The stand of a bench evaporator carries a motor lift beside a removable water bath. This part is its foot. Datum: bath centre at bench level; x right, y back, z up, in mm.

- Bath plinth: rear half-round, radius 169.5 about the datum; sides straight forward to y = -169.5; 35 high. It slides in from the front.
- Column axis at (-248, 125). Two 20 mm guide rods at (±42, +20) from it, lower ends at z = 28, tapped M8.
- Fixed tube, 129 bore, stands at z = 47; three M3 screws at z = 51.5, at 90, 210 and 330 degrees.
- Moving tube, 144 outside, lands at z = 47.
- Stabiliser plate, 10 thick, underside at z = 4, enters the left side between y = 110 and 178; two M6 screws at (-338, 122) and (-338, 166).
- Rubber feet, 4 high.
- Load: 150 N down at (-208, 0).
- Wiped with ethanol. 1,000 a year.

The load hangs 145 mm in front of the rods, so each socket takes about 11 N m. I make the sockets 28 mm deep: the couple is then about 580 N, or 2 MPa on average on the aluminium. M8 screws pull the rods down from below.

The plan is an L round the bath, with a 170 mm radius that leaves 0.5 mm of play. The arm behind the bath carries a foot out to x = 50. At y = 0 the support then reaches 130 mm to the right of the load; without the arm it would be 28 mm.

This shape suits a sand casting in A356, parted at its lower edge and cored from below. Walls and deck are 5 mm, with 1.5 degrees of draft and two ribs under the deck. A collar carries the tubes' ends, and a 128.8 mm spigot centres the fixed one. The seats are milled, and the rest is powder coated against wiping.

CAD program (FreeCAD, mm):

```python
"""Base."""

import FreeCAD as App
import Part
from FreeCAD import Vector
from math import cos, radians, sin, sqrt, tan

FOOT_H = 4
DECK = 35
BASE_LEFT, BASE_RIGHT, BASE_REAR, BASE_WALL, BASE_DRAFT = -361, 60, 202, 5, 1.5
PLINTH_R, NEST_GAP = 169.5, 0.5
COLUMN_X, COLUMN_Y = -248, 125
COLLAR_TOP, SPIGOT_TOP, SPIGOT_R = 47, 56, 64.4
BASE_FEET = [(-351, -159.5), (-180, -159.5), (50, 192), (-351, 192)]
STABILISER_T = 10
TONGUE_Y = (110, 178)
STABILISER_SCREWS = [(-338, 122), (-338, 166)]
HOOD_R = 72
INNER_SCREW_Z = 51.5
INNER_SCREW_ANGLES = (90, 210, 330)
RAIL_Y = 20
ROD_SOCKET = 20.05
ROD_FOOT = 28
ROD_BOSS_FOOT = 16
RODS = [(-42, RAIL_Y), (42, RAIL_Y)]
COLUMN = Vector(COLUMN_X, COLUMN_Y, 0)


def base_plan(inset, corner, z):
    """The outline of the base at height z, its corners rounded."""
    r, right = PLINTH_R + NEST_GAP + inset, BASE_RIGHT - inset
    left, front, rear = BASE_LEFT + inset, inset - PLINTH_R, BASE_REAR - inset
    c, k = corner, corner * (1 - sqrt(0.5))

    def at(x, y):
        return Vector(x, y, z)

    # the corner between the plinth arc and the right side
    cx = right - c
    cy = sqrt((r + c)**2 - cx**2)
    inward = Vector(-cx, -cy, 0).normalize()
    middle = (inward + Vector(1, 0, 0)).normalize()
    arc_end = at(cx, cy) + inward * c

    curves = [
        Part.LineSegment(at(left + c, front), at(-r - c, front)),
        Part.Arc(at(-r - c, front), at(-r - k, front + k), at(-r, front + c)),
        Part.LineSegment(at(-r, front + c), at(-r, 0)),
        Part.Arc(at(-r, 0), at(0, r), arc_end),
        Part.Arc(arc_end, at(cx, cy) + middle * c, at(right, cy)),
        Part.LineSegment(at(right, cy), at(right, rear - c)),
        Part.Arc(at(right, rear - c), at(right - k, rear - k), at(right - c, rear)),
        Part.LineSegment(at(right - c, rear), at(left + c, rear)),
        Part.Arc(at(left + c, rear), at(left + k, rear - k), at(left, rear - c)),
        Part.LineSegment(at(left, rear - c), at(left, front + c)),
        Part.Arc(at(left, front + c), at(left + k, front + k), at(left + c, front)),
    ]
    return Part.Wire([curve.toShape() for curve in curves])


def drafted(inset, top):
    """The plan raised from the foot to top with draft, its top edges rounded."""
    lean = (top - FOOT_H) * tan(radians(BASE_DRAFT))
    block = Part.makeLoft([base_plan(inset, 4.5, FOOT_H), base_plan(inset + lean, 4.5 - lean, top)], True, True)
    return block.makeFillet(3, [e for e in block.Edges if e.CenterOfMass.z > top - 0.1])


def base_room():
    """The hollow under the base, with its bosses and ribs."""
    ceiling = DECK - BASE_WALL
    room = drafted(BASE_WALL, ceiling)

    hollow_top = SPIGOT_TOP - 7.5
    hollow = Part.makeCone(57, 56, hollow_top - ceiling, COLUMN + Vector(0, 0, ceiling))
    hollow = hollow.makeFillet(3, [e for e in hollow.Edges if e.CenterOfMass.z > hollow_top - 0.1])
    room = room.fuse(hollow).removeSplitter()

    solids = []
    for x, y in RODS:
        solids.append(Part.makeCone(15.5, 17, SPIGOT_TOP - ROD_BOSS_FOOT, COLUMN + Vector(x, y, ROD_BOSS_FOOT)))
    for x, y in BASE_FEET:
        solids.append(Part.makeCone(8, 9, DECK - FOOT_H, Vector(x, y, FOOT_H)))
    for x, y in STABILISER_SCREWS:
        foot = FOOT_H + STABILISER_T
        solids.append(Part.makeCone(8, 9, DECK - foot, Vector(x, y, foot)))
    rib_x = (BASE_LEFT - PLINTH_R) / 2 - 110
    for y in (-60, 40):
        outline = [(-2, 16), (2, 16), (2.6, DECK), (-2.6, DECK), (-2, 16)]
        rib = Part.Face(Part.makePolygon([Vector(rib_x, y + v, z) for v, z in outline]))
        solids.append(rib.extrude(Vector(220, 0, 0)))
    return room.cut(solids).removeSplitter()


def base_body():
    collar = Part.makeCone(HOOD_R + 1.2, HOOD_R, COLLAR_TOP - DECK + 1, COLUMN + Vector(0, 0, DECK - 1))
    spigot = Part.makeCylinder(SPIGOT_R, SPIGOT_TOP - COLLAR_TOP, COLUMN + Vector(0, 0, COLLAR_TOP))
    return drafted(0, DECK).fuse([collar, spigot]).removeSplitter()


base = base_body().cut(base_room())

holes = []
for x, y in RODS:
    holes.append(Part.makeCylinder(4.5, ROD_FOOT - FOOT_H, COLUMN + Vector(x, y, FOOT_H)))
    holes.append(Part.makeCylinder(ROD_SOCKET / 2, SPIGOT_TOP - ROD_FOOT, COLUMN + Vector(x, y, ROD_FOOT)))
for a in INNER_SCREW_ANGLES:
    outward = Vector(cos(radians(a)), sin(radians(a)), 0)
    start = COLUMN + outward * (SPIGOT_R - 9) + Vector(0, 0, INNER_SCREW_Z)
    holes.append(Part.makeCylinder(1.5, 9 + 1, start, outward))
for x, y in STABILISER_SCREWS:
    holes.append(Part.makeCylinder(3, 13, Vector(x, y, FOOT_H + STABILISER_T)))
holes.append(Part.makeBox(16, TONGUE_Y[1] - TONGUE_Y[0] + 2, STABILISER_T,
                          Vector(BASE_LEFT - 8, TONGUE_Y[0] - 1, FOOT_H)))

result = base.cut(holes).removeSplitter()
Part.show(result)
```
